In this press a jack's ram pushes up against a flat steel plate under the top beam. The plate takes the thrust. Something has to keep the ram's end central on it.
- Datum: the plate's underside, 150 × 170 mm, and the ram's axis through its middle.
- The ram is 34.9 mm in diameter with a 1 mm chamfer on its end. It touches the plate all the time, held up by springs.
- At assembly the beam is lowered over the ram.
- Sideways push from the pump handle: up to 500 N.
- The plate is structural steel, and the part is fixed to it for good.
- Quantity: 4,000 a year.

The ring only stops the ram wandering, so it can be short and loose. I turn it from hollow bar in S355, which welds to the plate.

The bore is 36 mm, 1.1 mm over the ram. That lets the beam drop on without careful lining up and still keeps the thrust within about half a millimetre of centre. A 1 mm chamfer opens the bore's lower edge to 38 mm and, with the ram's own chamfer, leads it in.

A height of 10 mm is enough because the ram never leaves the plate in use. The outside tapers from 70 mm at the plate to 62 mm at the tip. The wall is 17 mm at the root, far more than 500 N needs, and gives a long weld line.

CAD program (CadQuery, mm):

```python
"""Locating ring, as it hangs in the press: z = 0 is its free lower end, and the plate's underside is at z = RING_H."""

import cadquery as cq

RING_D, RING_TIP, RING_H, RING_BORE = 70, 62, 10, 36
LEAD_IN = 1

collar = (
    cq.Workplane("XZ")
    .polyline([
        (RING_BORE / 2 + LEAD_IN, 0),
        (RING_TIP / 2, 0),
        (RING_D / 2, RING_H),
        (RING_BORE / 2, RING_H),
        (RING_BORE / 2, LEAD_IN),
    ])
    .close()
    .revolve(360, (0, 0, 0), (0, 1, 0))
)

result = collar
```
